Please design the post that holds up the return roller of a rubber track. Two posts stand on a flat steel beam, one at each end of the roller's fixed axle, with their inner faces 90 mm apart. The axle's centre is 122 mm above the beam, and an M12 screw enters each end of it through the post. The roller is 110 mm in diameter, and the track's band runs over it 55 mm above the axle's centre, reaching well beyond both posts.

The track presses down with about 300 N at peak pull. Allow also 300 N sideways along the axle, taken by one post alone, for when the mower turns on a bank. Mud and stones fall on it. We need 1,200 a year.

The sideways load decides this post, because it bends a plate across its thin direction. 300 N at 122 mm is 37 N m at the foot. A 6 mm plate that is 92 mm wide there has a modulus of 92 x 6² / 6 = 552 mm³, so the stress is 66 MPa, which is easy for S355. The downward load hardly counts.

Bending fades towards the axle, so the sides taper from the wide foot to a 15 mm radius round a 13 mm hole. That leaves 8.5 mm of steel round the hole and keeps the top 40 mm below the track's band. The wide foot also gives a long weld on the beam.

It is a flat laser-cut blank with no bend, symmetrical, so it can't be welded on the wrong way round.

The model, in OpenSCAD:

```openscad
// Carrier post, drawn flat: Y points up from the beam's top, X = 0 is the post's middle, and its thickness lies along Z.
//
// CARRIER_Z and BEAM_TOP are heights above the ground.

$fn = 96;

CLEAR_12 = 13;  // clearance hole
CARRIER_Z = 298;
BEAM_TOP = 176;
POST_T = 6;
POST_BASE = 92;
POST_R = 15;

rise = CARRIER_Z - BEAM_TOP;

linear_extrude(POST_T)
    difference() {
        hull() {
            for (x = [POST_BASE / 2 - 1, 1 - POST_BASE / 2])
                translate([x, 1]) circle(1);
            translate([0, rise]) circle(POST_R);
        }
        translate([0, rise]) circle(d = CLEAR_12);
    }
```
